A wheeled robot base has a steel floor and a rectangular top frame. Eight identical uprights join them and carry the outer panels. 800 are needed a year.

- Distance from the top of the floor to the underside of the top frame: 116 mm.
- The floor has a 5.5 mm hole on the upright's axis. The frame above has one too. An M5 screw enters each end by 12 mm.
- Panels lie against flat faces 10 mm from the axis. Their M5 screws sit on the centre line of the face, 5.5, 60.5 and 104.5 mm above the floor, and enter by up to 6 mm.
- Corner uprights carry panels on two adjacent faces, the others on one. All eight must be interchangeable.
- A robot arm on the frame pushes or pulls each upright with up to 120 N.
- Dry indoor use.

Panels on any face, at three heights, point to a slotted profile. I take 20 x 20 mm aluminium 6063-T6 with a slot in all four sides, so its faces lie 10 mm from the axis and one piece fits all eight places whichever way it is turned. Nuts in the slots can be slid to each screw height, so nothing is drilled across. The slots leave 6.3 mm of depth, enough for a screw that enters by 6 mm.

The piece is sawn to 116 mm. The sawn length sets the height of the top frame, so both ends must be square and all eight equal.

The profile's 4.2 mm core hole is tapped M5 at each end, 15 mm deep for the 12 mm that a screw enters. Load hardly matters: the section is about 180 mm², so 120 N gives 0.7 MPa.

CAD program (FreeCAD, mm):

```python
"""Post, along z about its middle: the top of the floor is at z = -58."""

import FreeCAD as App
import Part
from FreeCAD import Vector

DECK_Z = 170
BELLY_Z = 28
PROFILE = 20
SHEET = 2
FLOOR_T = 4
FRAME_TOP = DECK_Z - SHEET
FLOOR_Z = BELLY_Z + FLOOR_T
POST = FRAME_TOP - PROFILE - FLOOR_Z
SLOT, SLOT_LIP, SLOT_WIDE, SLOT_FLOOR, CORE_HOLE = 5.2, 1.8, 11, 3.7, 4.2  # slot 5 profile
RAIL_THREAD = 15


def holes(points, d, start, end):
    """Round holes along z, to be taken from a piece."""
    return [Part.makeCylinder(d / 2, abs(end - start), Vector(x, y, min(start, end))) for x, y in points]


def profile_outline():
    """The corners of the 20 x 20 profile with its four slots."""
    half, lip = PROFILE / 2, PROFILE / 2 - SLOT_LIP
    flank = [(SLOT / 2, half), (SLOT / 2, lip), (SLOT_WIDE / 2, lip), (SLOT_WIDE / 2, lip - 1.6), (SLOT_WIDE / 2 - (lip - 1.6 - SLOT_FLOOR), SLOT_FLOOR)]
    side = [(half - 1, half), *flank, *[(-x, y) for x, y in flank[::-1]], (1 - half, half)]
    return [(x * c - y * s, x * s + y * c) for c, s in ((1, 0), (0, 1), (-1, 0), (0, -1)) for x, y in side]


length = POST

corners = [Vector(x, y, -length / 2) for x, y in profile_outline()]
profile = Part.Face(Part.makePolygon(corners + corners[:1]))
part = profile.extrude(Vector(0, 0, length))
part = part.cut(holes([(0, 0)], CORE_HOLE, -length / 2, length / 2)[0])
for end in (-1, 1):
    part = part.cut(holes([(0, 0)], 5, end * length / 2, end * (length / 2 - RAIL_THREAD))[0])

result = part
Part.show(result)
```
